- Holds a pressure-sensitive rubber edge across the front of a driverless truck, low down. 300 a year.
- Datum: the body's flat front face, y from the centre, z from the floor.
- Rubber edge: 558 long, 26 high, 31 deep, z 49 to 75. Its flat back has M5 threads at y 0 and ±200, z 59, and a 4 mm lead at y -100, z 60. The screws come from behind, with heads 5 mm high.
- Body: M8 threads behind 9 mm holes at y ±228, z 92.
- A charging block stands 23.4 out from the face, from z 96 up. The edge's front must lead it by at least 25.
- Air holes in the face at z 89, within y ±83, must stay open.
- The drive can push the edge against an obstacle with 1.9 kN.

The rubber edge is 31 mm deep and must reach at least 48.4 mm from the body, so its back has to stand off by 17.4 mm or more. I choose 21 mm. That puts the edge 28.6 mm ahead of the charging block and leaves room for the screw heads.

One sheet of S355, 3 mm thick, does it, laser cut and bent with an inside radius of 4 mm. A shelf at z 75 runs out from the body, and a flange 26 mm high turns down to carry the edge. Two ears, 50 mm wide, turn up to the M8 screws. The shelf lies below the air holes and leaves them free.

In a collision the shelf's rear edge bears on the body and takes the push itself. The push acts 12 mm below the shelf: spread over the length, 1,900 x 12 / (558 x 3.04² / 6) = 27 MPa at the front bend. The two ears hold the same moment on only 100 mm of width, at 1,900 x 12 / (100 x 3.04² / 6) = 148 MPa. At one end a single ear takes most of the push; if it takes all, it sees 1,900 x 12 / (50 x 3.04² / 6) = 296 MPa, still below the yield point of 355 MPa. The ears need both the width and the thickness: in 2.3 mm sheet, two ears 30 mm wide would see about 440 MPa, and a single one 50 mm wide about 530 MPa. A full push is still to be tested, also at one end. Reliefs 3 mm wide beside each ear keep the sheet from tearing as it is bent.

The part in FreeCAD (millimetres):

```python
"""Bumper bracket."""

import FreeCAD as App
import Part
from FreeCAD import Vector

T3 = 3.04
CLEAR = {3: 3.4, 4: 4.5, 5: 5.5, 6: 6.6, 8: 9, 10: 11}  # clearance holes
SIDES = (-1, 1)  # right, left
FRONT_X = 402
BUMPER_HALF = 279
BUMPER_X = 423
BUMPER_Z = 62
BUMPER_H = 26
EAR_Y, EAR_Z, EAR_TOP, EAR_W, EAR_R, EAR_RELIEF, BRACKET_R = 228, 92, 103, 50, 8, 3, 4
BUMPER_SCREWS, BUMPER_SCREW_Z, BUMPER_LEAD_Y, BUMPER_LEAD_Z, BUMPER_LEAD_D = (-200, 0, 200), 59, -100, 60, 7


def outline(*corners):
    """A closed outline through square corners (x, z), or (x, z, radius) for a rounded one."""
    points = [Vector(c[0], 0, c[1]) for c in corners]
    ends, arcs = [], []
    for i, (c, p) in enumerate(zip(corners, points)):
        if len(c) == 2:
            ends.append((p, p))
            arcs.append(None)
            continue
        radius = c[2]
        start = p + (points[i - 1] - p).normalize() * radius
        end = p + (points[(i + 1) % len(points)] - p).normalize() * radius
        centre = start + end - p
        middle = centre + (p - centre).normalize() * radius
        ends.append((start, end))
        arcs.append(Part.Arc(start, middle, end).toShape())
    edges = []
    for i, arc in enumerate(arcs):
        edges.append(Part.LineSegment(ends[i - 1][1], ends[i][0]).toShape())
        if arc:
            edges.append(arc)
    return Part.Face(Part.Wire(edges))


def hole(y, z, diameter):
    """A cutter along x, from the back of the bracket to its front."""
    return Part.makeCylinder(diameter / 2, reach, Vector(0, y, z), Vector(1, 0, 0))


reach, top, r = BUMPER_X - FRONT_X, BUMPER_Z + BUMPER_H / 2, BRACKET_R

# shelf and front flange
profile = outline((0, top), (reach, top, r + T3), (reach, top - BUMPER_H), (reach - T3, top - BUMPER_H), (reach - T3, top - T3, r), (0, top - T3))
bracket = profile.translated(Vector(0, -BUMPER_HALF, 0)).extrude(Vector(0, 2 * BUMPER_HALF, 0))

# bend reliefs
length, width, height = 2 * (r + 2 * T3), EAR_W + 2 * EAR_RELIEF, 3 * T3
bracket = bracket.cut([
    Part.makeBox(length, width, height, Vector(-length / 2, s * EAR_Y - width / 2, top - height / 2))
    for s in SIDES
])

# ears
profile = outline((0, EAR_TOP), (0, top - T3, r + T3), (r + 2 * T3, top - T3), (r + 2 * T3, top), (T3, top, r), (T3, EAR_TOP))
ears = [
    profile.translated(Vector(0, s * EAR_Y - EAR_W / 2, 0)).extrude(Vector(0, EAR_W, 0))
    for s in SIDES
]
bracket = bracket.fuse(ears).removeSplitter()
ear_corners = [e for e in bracket.Edges if e.CenterOfMass.z > EAR_TOP - 0.01 and e.Length < T3 + 0.01]
bracket = bracket.makeFillet(EAR_R, ear_corners)

holes = [hole(s * EAR_Y, EAR_Z, CLEAR[8]) for s in SIDES]
holes += [hole(y, BUMPER_SCREW_Z, CLEAR[5]) for y in BUMPER_SCREWS]
holes.append(hole(BUMPER_LEAD_Y, BUMPER_LEAD_Z, BUMPER_LEAD_D))
bracket = bracket.cut(holes)

result = bracket
Part.show(result)
```
